Behind the meeting line of a pair of cabinet doors, an upright must stop the latch and hold a magnetic catch. Measured from the middle of the opening, which is 268 mm high, the opening's upper and lower edges are folded inward as 1.5 mm sheet and end 18.5 mm behind the doors' outer face. The latch's spindle lies 41 mm to one side, 20 mm below the middle, in a 19 mm barrel; its cam reaches 36 mm toward the middle, with its front face 21.7 mm behind the outer face. The catch is 14 mm wide, with M3 holes 30 mm apart, centred 70 mm up and 12 mm to the left in one pair of doors, to the right in the other. A user may pull with 100 N; 600 posts a year.

The cam fixes the thickness. The post sits on the folded edges at 18.5 mm, and 3 mm of sheet brings its back to 21.5 mm, so the cam slides behind it with 0.2 mm to spare.

I make it a flat DC01 blank, 42 x 271 mm, laser cut without a bend. Its length covers the 268 mm opening and both 1.5 mm edges, to which it is welded. Its half width of 21 mm gives the cam 16 mm of overlap and stays 10.5 mm clear of the latch's barrel.

A pull of 100 N at mid-height gives 100 x 268 / 4 / 63 mm³ = 106 MPa, which the steel bears.

Four 3.4 mm holes, in two columns 24 mm apart, let the same blank serve both pairs of doors.

CAD program (CadQuery, mm):

```python
"""Door post."""

import cadquery as cq

SHEET = 1.5
BRACKET = 3
CLEAR = {3: 3.4, 4: 4.5, 5: 5.5, 8: 9}  # ISO 273 medium
DOOR_H = 268
POST_W, MAGNET_Z = 42, 70

post = (
    cq.Workplane("XY")
    .box(POST_W, DOOR_H + 2 * SHEET, BRACKET, centered=(True, True, False))
    .faces(">Z")
    .workplane(origin=(0, MAGNET_Z, BRACKET))
    .rarray(24, 30, 2, 2)
    .hole(CLEAR[3])
)

result = post
```
